- Skirt of a suction pool cleaner head. It lies on the pool floor round the suction mouth and keeps the suction close to the floor.
- Datum: the floor and the head's vertical axis.
- It turns freely on a fixed foot: a 110 mm neck between a 120 mm lower lip, whose top is 9 mm up, and a 148 mm upper flange, whose underside is 20.2 mm up at the neck.
- 75 to 100 L/min, with sand and bits of leaf, must reach 6.5 mm high slots at the foot's base.
- It must follow coves of about 1 m radius and climb drain covers 25 mm high.
- The rest of the head overhangs it from 36 mm up. The carton is 500 mm wide.
- Fitted by hand, without tools. Chlorine, sun, grit.
- 30,000 a year.

A cove of 1 m radius leaves a stiff plate of this size 17 mm off the floor at its middle, so the disc is soft TPU, injection moulded. The sheet is 372 mm across and 3 mm thick.

Its rim lies on the floor. Inside it the sheet arches to 6.5 mm at the hub, level with the foot's slots, and twelve ribs that reach the floor keep suction from flattening it. Eighteen 9 mm and six 6 mm holes give 1,315 mm², or 1.3 m/s at 100 L/min.

Thirty-four rim fins, 34 mm high, have leading edges that slope up to about 30 mm, enough to meet a 25 mm cover on a ramp. They take the disc to about 440 mm. The mould parts along their leading edges.

The 111.4 mm bore has 0.7 mm of play round the neck and stretches 8 % to pass the lip. The hub is hollow, with walls of about 3.7 to 5.4 mm, thickest round the bore.

The model, in CadQuery:

```python
"""Disc."""

import math
import cadquery as cq

DRAFT = 1  # degrees
SLOPE = math.tan(math.radians(DRAFT))
DISC_R, DISC_T = 186, 3
RAMP_H, RIM_LAND = 6.5, 2  # the sheet lies on the floor with its rim, and arches over the dirt toward the hub
RIBS, RIB_T, RIB_END_R, RIB_TURN = 12, 2.4, 150, 20  # they keep the arch from being sucked flat
SPRUE_PAD_R, SPRUE_PAD_D = 92, 6  # on the first rib
HUB_BASE_R, HUB_TOP_R, HUB_H, HUB_WALL = 86, 79, 20, 4.5
DISC_BORE_R, DISC_COLLAR_Z = 55.7, 9.5
TEETH, TOOTH_T, TOOTH_DRAFT, TOOTH_ROUND = 34, 7, 2.5, 1.5
TOOTH_BELLY = [(178, -3), (206, 11), (221.5, 31)]  # (radius, height) on the leading edge's arc
TOOTH_BACK = [(217, 34.5), (193, 18.5), (154, -3)]  # the same on the upper edge
HOLE_D, SMALL_HOLE_D = 9, 6
HOLE_RINGS = [(145, 12, 28), (122, 6, 12)]  # radius, count, first angle
SMALL_HOLE_R, SMALL_HOLE_TEETH = 164, (-2, 0, 2, 15, 17, 19)  # each lies midway between this tooth and the next
DIMPLE_W, DIMPLE_DEPTH, DIMPLES = 1.4, 1.2, 3 * TEETH
DIMPLE_RINGS = (92, 97, 103, 110, 118, 128, 138, 147, 154, 161)


def polar(r, angle, z=0):
    """The point at this radius, angle in degrees and height."""
    return cq.Vector(r * math.cos(math.radians(angle)), r * math.sin(math.radians(angle)), z)


def outline(points, plane="XZ", origin=(0, 0, 0)):
    """A closed polygon on the plane."""
    return cq.Workplane(plane, origin=origin).polyline(points).close()


def disc_tooth():
    """One rim fin, along +x."""
    side = (
        cq.Workplane("XZ", origin=(0, TOOTH_T, 0))
        .moveTo(*TOOTH_BELLY[0])
        .threePointArc(*TOOTH_BELLY[1:])
        .lineTo(*TOOTH_BACK[0])
        .threePointArc(*TOOTH_BACK[1:])
        .close()
        .extrude(2 * TOOTH_T)
        .edges(">X or >Z")
        .fillet(2)
    )
    top = TOOTH_BACK[0][1] + 1
    half = TOOTH_T / 2 - top * math.tan(math.radians(TOOTH_DRAFT))
    section = outline([(-TOOTH_T / 2, 0), (TOOTH_T / 2, 0), (half, top), (-half, top)], "YZ")
    return (
        side.intersect(section.extrude(2 * DISC_R))
        .edges()
        .filter(lambda e: abs(e.Center().y) > 1 and e.Center().z > DISC_T)
        .fillet(TOOTH_ROUND)
    )


def ramp_z(r):
    """The sheet's underside: an arc that is level at the hub and meets the floor just inside the rim."""
    radius = ((DISC_R - RIM_LAND - HUB_BASE_R) ** 2 + RAMP_H ** 2) / (2 * RAMP_H)
    return RAMP_H - radius + math.sqrt(radius ** 2 - (r - HUB_BASE_R) ** 2)


def ramp(end, lift, before, after):
    """A turned body whose profile follows that arc, lifted, from the hub out to the radius end, between two runs of straight sides."""
    arc = [(r, ramp_z(r) + lift) for r in (HUB_BASE_R, (HUB_BASE_R + end) / 2, end)]
    wire = (
        cq.Workplane("XY")
        .moveTo(*arc[0])
        .threePointArc(*arc[1:])
        .polyline(after + before, includeCurrent=True)
        .close()
        .val()
    )
    profile = (
        cq.Sketch()
        .face(wire)
        .vertices()
        .filter(lambda v: HUB_TOP_R - 4 < v.X < HUB_BASE_R + lift - 1 or v.X > DISC_R - 1 and v.Y > 1)
        .fillet(1.5)
    )
    return cq.Workplane("XZ").placeSketch(profile).revolve(360, (0, 0), (0, 1))


def disc_holes():
    """Centre and diameter of each hole through the sheet."""
    rings = [(r, first + 360 * k / count, HOLE_D) for r, count, first in HOLE_RINGS for k in range(count)]
    return [(polar(r, a), d) for r, a, d in rings + [(SMALL_HOLE_R, 360 * (k + 0.5) / TEETH, SMALL_HOLE_D) for k in SMALL_HOLE_TEETH]]


def disc_rib():
    """One rib under the arch, along +x. It ends in a runner's nose, which rides over the floor's joints."""
    start, top = HUB_BASE_R + 1, RAMP_H + 2
    side = outline(
        [
            (start, 0),
            (RIB_END_R, 0),
            (RIB_END_R + 8, ramp_z(RIB_END_R + 8) + 1),
            (RIB_END_R - 30, ramp_z(RIB_END_R - 30) + 1),
            (start - 0.5, RAMP_H + 1),
        ],
        origin=(0, RIB_T, 0),
    )
    low, high = RIB_T / 2 - top * SLOPE, RIB_T / 2
    section = outline([(-low, 0), (low, 0), (high, top), (-high, top)], "YZ")
    return side.extrude(2 * RIB_T).intersect(section.extrude(DISC_R))


roof, collar = HUB_H - HUB_WALL, DISC_BORE_R + HUB_WALL

# Sheet, raised hub and fins
disc = ramp(DISC_R, DISC_T, [(DISC_BORE_R + 0.15, HUB_H), (HUB_TOP_R, HUB_H)], [(DISC_R, 0), (DISC_BORE_R - 0.15, 0)])
disc = disc.union(cq.Workplane("XY").polarArray(0, 0, 360, TEETH).eachpoint(disc_tooth().val()))

# The arch beneath them; the hub is hollow, and its bore is bevelled below, which eases the disc off the foot's lip
disc = disc.cut(ramp(
    DISC_R - RIM_LAND / 2,
    0,
    [
        (0, DISC_COLLAR_Z + 2),
        (DISC_BORE_R - 1, DISC_COLLAR_Z + 2),
        (DISC_BORE_R + 1, DISC_COLLAR_Z),
        (collar, DISC_COLLAR_Z),
        (collar + 1, roof),
        (HUB_TOP_R - 2, roof),
        (HUB_BASE_R - 2.5, RAMP_H),
    ],
    [(0, -1)],
))
disc = disc.union(cq.Workplane("XY").polarArray(0, RIB_TURN, 360, RIBS).eachpoint(disc_rib().val()))
disc = disc.union(cq.Workplane(obj=cq.Solid.makeCone(SPRUE_PAD_D / 2 - 0.2, SPRUE_PAD_D / 2, RAMP_H + 1, polar(SPRUE_PAD_R, RIB_TURN))))

holes = disc_holes()
for d in (HOLE_D, SMALL_HOLE_D):
    centres = [at for at, size in holes if size == d]
    disc = disc.cut(cq.Workplane("XY").pushPoints(centres).circle(d / 2).extrude(HUB_H))

dimple = cq.Solid.makeWedge(
    2 * DIMPLE_W, 2 * DIMPLE_DEPTH, 2 * DIMPLE_W, *[DIMPLE_W] * 4, pnt=cq.Vector(-DIMPLE_W, -DIMPLE_DEPTH, -DIMPLE_W)
).rotate(cq.Vector(0, 0, 0), cq.Vector(1, 0, 0), -90)
dots = [polar(r, 360 * (k + 0.5) / DIMPLES, ramp_z(r) + DISC_T) for r in DIMPLE_RINGS for k in range(DIMPLES)]
dots = [dot for dot in dots if all((dot - at).Length > d / 2 + 2.5 for at, d in holes)]

result = disc.cut(cq.Workplane("XY").pushPoints(dots).eachpoint(dimple), clean=False)
```
